- Supports a straight 10 mm aluminium rod that runs lengthwise above an aluminium rail in a greenhouse.
- Datum: the rail's flat top, at the plane where the rod is held.
- Rod axis 33 mm above the top, over the rail's middle.
- The rail has two M5 threads on its middle line, 18 and 34 mm from the datum plane.
- The rod is pushed through endways after the brackets are fixed; only its two ends are held lengthwise, elsewhere.
- Supports stand up to 705 mm apart; each bears only the rod's weight, about 1.5 N.
- Rail top 48 mm wide. Constant damp.
- Needed: 80 a year.

With 1.5 N to carry, stiffness in handling decides the section, not strength. One L of 3 mm 5052 sheet does the job: laser-cut, bent once with a 4 mm inside radius, and left bare, since 5052 stands the damp.

It is 40 mm wide, so it stays inside the 48 mm rail top. The foot reaches 44 mm, far enough to take both M5 screws through 5.5 mm holes. The rod will lie straight above the screw heads, so they are tightened before it goes in.

The upright stands 43 mm high and narrows to 20 mm at the top. Its 10.4 mm hole lets the 10 mm rod slide with 0.2 mm all round and leaves 4.8 mm of metal above. Corners are rounded to 4 mm for the hands that thread the rod.

CAD program (CadQuery, mm):

```python
"""Stay bracket."""

import cadquery as cq

SIDES = (-1, 1)
CLEAR = {3: 3.4, 4: 4.5, 5: 5.5, 6: 6.6, 8: 9, 10: 11}  # ISO 273 clearance holes
BEND_R = 4
STRAP_T, STRAP_W, STRAP_FOOT, STRAP_SCREWS = 3, 40, 44, (18, 34)
STAY_D = 10
STAY_RISE = 33

top = STAY_RISE + 10
bend_x, bend_z = STRAP_T / 2 + BEND_R, STRAP_T + BEND_R  # centre of the bend

# The folded strap
bracket = (
    cq.Workplane("XZ")
    .moveTo(STRAP_FOOT, 0)
    .lineTo(bend_x, 0)
    .tangentArcPoint((-STRAP_T / 2, bend_z), relative=False)
    .lineTo(-STRAP_T / 2, top)
    .lineTo(STRAP_T / 2, top)
    .lineTo(STRAP_T / 2, bend_z)
    .tangentArcPoint((bend_x, STRAP_T), relative=False)
    .lineTo(STRAP_FOOT, STRAP_T)
    .close()
    .extrude(STRAP_W / 2, both=True)
)

# The upright narrows towards its top
for s in SIDES:
    bracket = bracket.cut(
        cq.Workplane("YZ")
        .polyline([(s * STRAP_W / 2, 16), (s * STRAP_W / 2, top), (s * 10, top)])
        .close()
        .extrude(STRAP_T, both=True)
    )

# Rounds the corners of the sheet's outline
bracket = (
    bracket.edges()
    .filter(lambda e: e.geomType() == "LINE" and abs(e.Length() - STRAP_T) < 1e-4)
    .fillet(4)
)

# Screw holes in the foot, and the hole for the stay
bracket = (
    bracket.copyWorkplane(cq.Workplane("XY", origin=(0, 0, STRAP_T)))
    .pushPoints([(x, 0) for x in STRAP_SCREWS])
    .hole(CLEAR[5], STRAP_T)
    .copyWorkplane(cq.Workplane("YZ", origin=(STRAP_T / 2, 0, 0)))
    .pushPoints([(0, STAY_RISE)])
    .hole(STAY_D + 0.4, STRAP_T)
)

result = bracket
```
